A 6 mm plastic pin sticks out of a 3 mm wooden wall and carries one arm of a toy's lifting fork. Its head bears on the wall's far side. On the near side a 3 mm thick clip in a groove keeps it in; the groove will be cut to suit your part.

From the wall's near face to the fork arm there is 8 mm, and the arm's middle is 9.5 mm from that face. If the fork is bumped, 28 N acts there across the pin and tries to tip it in its hole. A sideways knock pushes the arm against the clip.

Fill the space between wall and clip so that the pin stays square, even if its hole is a little loose. A child slides the part on. 300 a year.

The bump tips the pin with 28 N x 9.5 mm = 266 N mm, and 3 mm of wood is a short seat for that. A broad collar against the wall gives the pin a wider foot.

The sleeve is 14 mm across, so its rim, inside the chamfer, bears 6.7 mm from the axis. Tipping then loads rim and pin head with about 266 / 6.7 = 40 N. A sideways knock on the arm also reaches the wall through this broad face.

Its length is what the gap leaves: 8 mm less the 3 mm clip is 5, and 4.4 mm keeps 0.6 mm free beside the turning arm. The bore is 6.2 mm, an easy slide on the pin. Edges are chamfered by 0.3 mm, so that it starts easily and sits flat, either way round.

It is printed in PETG, solid, standing on its face, which keeps the two ends parallel.

The part in build123d (millimetres):

```python
"""Pivot sleeve."""

from build123d import *

PIVOT_D, SLEEVE_D, SLEEVE_L = 6, 14, 4.4


def rod(d, x=0, y=0, z=0, mode=Mode.ADD):
    """A cylinder along the axis that has two values."""
    at = (x, y, z)
    k = next(i for i, v in enumerate(at) if isinstance(v, tuple))
    with Locations(tuple(sum(v) / 2 if i == k else v for i, v in enumerate(at))):
        Cylinder(d / 2, abs(at[k][1] - at[k][0]), rotation=[(0, 90, 0), (90, 0, 0), (0, 0, 0)][k], mode=mode)


# Steadies the pivot pin on the wall, and takes a side knock on the fork there
with BuildPart() as part:
    rod(SLEEVE_D, z=(0, SLEEVE_L))
    Hole((PIVOT_D + 0.2) / 2)
    chamfer(part.edges().filter_by(GeomType.CIRCLE), 0.3)

result = part.part
```
